- Job: joins a levelling foot to the tubular base of a 2 t welding machine, at each outer corner.
- Above it: the flat underside of an 80 mm square tube, wall 5 mm, corner radius 8 mm, with a 22 mm hole on the foot's axis. The tube's underside is 115 mm above the floor.
- Through it: the foot's M20 stud, threaded from 50 to 150 mm above the floor.
- Below it: an M20 lock nut, 30 mm across flats and 10 mm high, tightened upwards.
- Load: machine and work weigh 2,100 kg. On an uneven floor they may rock on two feet, so 10.3 kN on one.
- Workshop floor, with some spilt water.
- 48 a year.

The tube's wall is only 5 mm, two turns of an M20 thread, and its hole is wider than the stud, so the thread needs a body of its own. A plain round of S235 does it: turned from bar, tapped right through, welded under the tube and painted with the base.

It is 20 mm high, one thread diameter. Taking half the thread's cylinder as metal, the shear is 10,300 / (π × 20 × 20 × 0.5) = 16 MPa. The stud can pass on through the tube's 22 mm hole, so the tube's wall does not stop it during levelling.

The diameter is 32 mm. That gives the 30 mm lock nut a full face to tighten on, and leaves 16 mm of flat tube on either side for a fillet weld all round. Being round, it may be welded at any angle, but it must be centred on the tube's hole, where the stud has only 1 mm of room all round. An M20 screw run through the boss into the hole keeps it within that while it is tacked.

The model, in CadQuery:

```python
"""Foot boss. Its underside lies on z = 0, which is 95 mm above the floor; its top meets the tube."""

import cadquery as cq

TUBE = 80
FOOT_M = 20
FOOT_PAD, FOOT_BOSS_D = (100, TUBE, 20), 32

boss = (
    cq.Workplane("XY")
    .circle(FOOT_BOSS_D / 2)
    .circle(FOOT_M / 2)
    .extrude(FOOT_PAD[2])
)

result = boss
```
